- Links a balancer's pull rod to the lower arm of a heavy robot.
- Datum: the centre of the pivot, with the rod along −x.
- Bearing: sealed, self-aligning, 35 × 72 × 28 mm, centred on the datum, with a grease groove round its outer ring. It must not creep or walk out.
- Rod: 50 mm thick up to a shoulder at x −92, then an M30x2 thread, 40 mm long.
- Arm: two ears 50 mm apart, with a web 54 mm from the pivot.
- Pull: up to 29 kN, never reversing. The eye swings through about 175° against the arm.
- Works outside any housing, in foundry dust and splashes; grease must be renewable in place.
- Quantity: 1,000 a year.

A block of C45 is milled to outline, then bored and tapped. The pull is modest for the size that the bearing dictates, so no forging is needed.

The eye is 44 mm thick, which leaves 3 mm to each ear, and has a 49 mm radius, which leaves 5 mm to the web. The blends beside the shank stand further out: at the arm's full forward lean, with the rod 84° from the line to the web, one of them reaches 50.5 mm toward it and leaves 3.5 mm, the least gap of the swing. Beside the bearing the two walls have about 1,190 mm² together, so 29 kN gives 24 MPa.

The bearing's seat is 0.02 mm under size and ends at a 65 mm shoulder. A circlip groove on the open side keeps the ring from walking. An M10x1 port at 45° beside the shank reaches the ring's groove, so a nipple there can feed it.

The shank is 52 mm wide and its end bears on the rod's shoulder. The M30x2 thread starts behind a 6 mm counterbore and sees 29,000 / 621 = 47 MPa.

CAD program (CadQuery, mm):

```python
"""Rod eye."""

import math
import cadquery as cq

RING_GRIP = 0.02
LEAD_IN = 0.4
BORE_CLIP_GROOVE = 2.65
BORE_CLIP_DEEP = 1.5
PITCH = {30: 2}
BEARINGS = {"22207": (35, 72, 28)}
ROD_THREAD = 30
EYE_SHANK = 92
EYE_WIDTH = 44


def polar(radius, angle):
    return radius * math.cos(math.radians(angle)), radius * math.sin(math.radians(angle))


EYE_RADIUS, EYE_BEARING = 49, BEARINGS["22207"][2] / 2
ROD_EYE_OUTLINE = [(-EYE_SHANK, -26), (-53, -26), (-28, -EYE_RADIUS), (EYE_RADIUS, -EYE_RADIUS), (EYE_RADIUS, EYE_RADIUS),
                   (-28, EYE_RADIUS), (-53, 26), (-EYE_SHANK, 26)]
EYE_NIPPLE = cq.Plane((*polar(55.5, 225), 0), (0, 0, 1), (*polar(1, 225), 0))  # it feeds the groove in the bearing's outer ring

part = cq.Workplane("XY").polyline(ROD_EYE_OUTLINE).close().extrude(EYE_WIDTH / 2, both=True)
for x, radius in ((-53, 12), (-28, 30), (EYE_RADIUS, EYE_RADIUS - 1)):
    part = part.edges("|Z").filter(lambda e: abs(e.Center().x - x) < 0.01).fillet(radius)

# The tight seat of the bearing's outer ring with its lead-in and circlip groove, and the recess below it
top = EYE_WIDTH / 2
seat = (BEARINGS["22207"][1] - RING_GRIP) / 2
groove = BEARINGS["22207"][1] / 2 + BORE_CLIP_DEEP
bearing_bore = (
    cq.Workplane("XZ")
    .polyline([
        (0, top + 0.01), (seat + LEAD_IN, top + 0.01), (seat, top - LEAD_IN),
        (seat, EYE_BEARING + BORE_CLIP_GROOVE), (groove, EYE_BEARING + BORE_CLIP_GROOVE),
        (groove, EYE_BEARING), (seat, EYE_BEARING),
        (seat, -EYE_BEARING), (65 / 2, -EYE_BEARING), (65 / 2, -top - 1), (0, -top - 1),
    ])
    .close()
    .revolve(360, (0, 0), (0, 1))
)

# The rod's thread, with a recess at its mouth and the drill point at its end
r = ROD_THREAD / 2
core = r - PITCH[ROD_THREAD] / 2
mouth = 6 - EYE_SHANK
floor = mouth + 38 + 2 * PITCH[ROD_THREAD]
rod_bore = (
    cq.Workplane("XY")
    .polyline([
        (-EYE_SHANK, 0), (-EYE_SHANK, r + 0.5), (mouth, r + 0.5), (mouth, r),
        (mouth + 38, r), (mouth + 38, core), (floor, core),
        (floor + core * math.tan(math.radians(20)), 0),
    ])
    .close()
    .revolve(360, (0, 0), (1, 0))
)

nipple_hole = cq.Workplane(EYE_NIPPLE).circle(10 / 2).extrude(-22)

result = part.cut(bearing_bore).cut(rod_bore).cut(nipple_hole)
```
